This part is the floor stand's top, on which a robot arm's round base frame (Ø1,090 mm) is bolted. From the stand's centre, the frame's eight M24 bolts lie at (±492, ±100) and (±100, ±492) mm and reach 32 mm below its underside; two Ø20 locating pins lie at (±492, 0). Four steel legs, 90 mm square, stand underneath at (±480, ±590), each on a levelling foot with two M12 floor anchors 62 mm either side of its centre along x. The anchors are drilled and set from above, after levelling. The frame brings 15 kN of weight and a tilting moment of 13 kN m in any direction. The stand may cover 1,300 × 1,500 mm of a dusty workshop floor; 1,000 are needed a year.

A flat plate does this job, so it is plasma cut from S235, which also takes the welds of the legs. It measures 1,060 × 1,280 mm, which leaves 5 mm outside each leg for the weld.

The thickness is 40 mm, so the M24 bolts get their full 32 mm of thread in the plate and need no nuts below. One pad presses with 13 / 0.984 + 15 / 4 = 17 kN; half of it, at the pads on the x axis 590 mm from a leg's centre, gives 5.0 kN m. Counting only the outer 180 mm of the plate, less the Ø24 bolt hole, that is about 120 MPa, about half of the steel's yield strength.

The outer floor anchors lie at x = ±542, 12 mm past the edge, and are drilled beside the plate. The inner ones, at x = ±418, are reached through Ø25 holes. All holes are drilled in a jig, and the two pin holes are reamed.

CAD program (CadQuery, mm):

```python
"""Bed plate."""

import math
import cadquery as cq

BASE_TURN = 135


def spaced(count):
    return tuple(180 / count + k * 360 / count for k in range(count))


BED_X, BED_Y, BED_T = 1060, 1280, 40
LEG = 90
FOOT_ANCHORS, ANCHOR_ACCESS, LEG_INSET = 124, 25, 5
ANCHOR_OUT, ANCHOR_SIDE = 492, 100


def polar(r, angle, x=0, y=0):
    return x + r * math.cos(math.radians(angle)), y + r * math.sin(math.radians(angle))


def corners_of(w, h, x=0, y=0):
    return [(x + i * w / 2, y + j * h / 2) for i, j in ((1, 1), (-1, 1), (-1, -1), (1, -1))]


PADS = [a + BASE_TURN for a in spaced(4)]
ANCHORS = [polar(side * ANCHOR_SIDE, a + 90, *polar(ANCHOR_OUT, a)) for a in PADS for side in (-1, 1)]
BASE_PINS = [polar(ANCHOR_OUT, a) for a in PADS[::2]]
FEET = corners_of(BED_X - LEG - 2 * LEG_INSET, BED_Y - LEG - 2 * LEG_INSET)
ACCESS = [(x - math.copysign(FOOT_ANCHORS / 2, x), y) for x, y in FEET]

# threads at their major diameter
result = (
    cq.Workplane("XY")
    .box(BED_X, BED_Y, BED_T, centered=(True, True, False))
    .edges("|Z")
    .fillet(8)
    .faces(">Z")
    .workplane(origin=(0, 0, BED_T))
    .pushPoints(ANCHORS)
    .hole(24)
    .pushPoints(BASE_PINS)
    .hole(20)
    .pushPoints(ACCESS)
    .hole(ANCHOR_ACCESS)
)
```
